In a DN80 water valve, a stem turns this part by 90 degrees to shut the line or open it, 73,000 times in ten years. Measured from the pipe's centre, it works in an EPDM seat with a 78 mm bore, which it must press in by 0.3 to 0.8 mm all round, and with a 25 mm flat at 36.8 mm above and below, where it must seal round the stem; the stem comes through from above, 16.9 mm round, and from 7 to 33.6 mm below centre it is 13.94 mm square with its corners on the 16.9 mm circle, then narrows to 13.9 mm round. When open, the part must swing into 80 mm pipes that begin 23 mm to each side; it sees water at 110 C, 8.4 kN in the 17.6 bar seat test and 60 Nm from the stem if it jams, and 4,000 are needed a year.

A rubber seat, hot water and a driving stem set this shape. I chose stainless 304, which needs no coating that the seat could rub off. Investment casting gives the lens and its cross hub in one piece, so only the bore, square and rim need machining.

The ground rim is 79.2 mm across and presses 0.6 mm into the seat. Rounded 30 degree slopes lead the rubber onto it. The hub's ends are 75.2 mm apart and press 0.8 mm into each flat.

A 17 mm bore takes the round stem, and a 14 mm square in the lower hub takes the torque, so no pin hole opens into the water. The square's corners lie on the 17 mm circle, so a broach can be pulled right through.

The lens tapers from 11 mm to 6 mm. Counted as 6 mm throughout, each wing bends at 2,580 N x 11.2 mm / 450 mm³ = 64 MPa. Open, it is about 64 mm wide at the pipe's mouth.

The model, in CadQuery:

```python
"""Disc."""

from math import radians, tan
import cadquery as cq

DRILL_POINT = tan(radians(31))
SEAT_BORE = 78
LIP_D = 103
DISC_R, DISC_RIM, DISC_T, HUB_D = 39.6, 6, 11, 24
RIM_LEAD, RIM_BLEND, HUB_BLEND, HUB_MOUTH = 0.9, 1.5, 1.2, 17.5  # no sharp edge of the disc meets the rubber
HUB_Z, DRIVE_Z = 37.6, -8  # hub faces, and the upper end of the disc's square
STEM_D = 17
STEM_END_D = 14
PILOT_D = 14.5


def drilled(d, depth):
    """A hole down from the origin that ends in the drill's point."""
    return (
        cq.Workplane("XZ")
        .polyline([(0, 1), (d / 2, 1), (d / 2, -depth), (0, -depth - d / 2 * DRILL_POINT)])
        .close()
        .revolve(360, (0, 0, 0), (0, 1, 0))
    )


def disc_form(stock):
    """A lens with a hub across it; rounded 30 degree slopes lead the rubber onto the rim's land."""
    land = DISC_RIM / 2 - (RIM_LEAD + stock) / tan(radians(30))
    half = [(DISC_T / 2, 0), (DISC_T / 2, HUB_D / 2 + 2), (DISC_RIM / 2, DISC_R - RIM_LEAD), (land, DISC_R + stock)]
    lens = (
        cq.Workplane("XY")
        .polyline(half + [(-x, r) for x, r in reversed(half)])
        .close()
        .revolve(360, (0, 0, 0), (1, 0, 0))
        .edges("%CIRCLE")
        .filter(lambda e: e.radius() > DISC_R - RIM_LEAD - 0.1)
        .fillet(RIM_BLEND)
        .intersect(cq.Workplane("XY").box(SEAT_BORE, LIP_D, 2 * HUB_Z))
    )
    hub = cq.Workplane("XY").cylinder(2 * HUB_Z, HUB_D / 2).edges("%CIRCLE").fillet(HUB_BLEND)
    # fillets along the hub
    root = (
        cq.Workplane("XY")
        .cylinder(2 * (HUB_Z - 2), HUB_D / 2 - 0.1)
        .union(cq.Workplane("XY").box(DISC_RIM - 0.2, DISC_R * 1.2, 2 * (HUB_Z - 2)))
        .edges("|Z")
        .filter(lambda e: 1 < abs(e.Center().y) < HUB_D / 2)
        .fillet(HUB_D / 2)
        .intersect(cq.Workplane("XY").sphere(DISC_R - 2).rotate((0, 0, 0), (0, 0, 1), 90))
    )
    return lens.union(hub).union(root)


def disc_square():
    # Its corners lie on the bore above it, so that a broach is pulled right through
    return (
        cq.Workplane("XY")
        .rect(STEM_END_D, STEM_END_D)
        .extrude(-DISC_R)
        .intersect(cq.Workplane("XY").circle(STEM_D / 2).extrude(-DISC_R))
    )


mouth = drilled(HUB_MOUTH, 0).translate((0, 0, HUB_Z))

result = (
    disc_form(0)
    .cut(cq.Workplane("XY").cylinder(2 * DISC_R, PILOT_D / 2))
    .cut(drilled(STEM_D, HUB_Z - DRIVE_Z).translate((0, 0, HUB_Z)))
    .cut(mouth)
    .cut(mouth.mirror("XY"))
    .cut(disc_square())
)
```
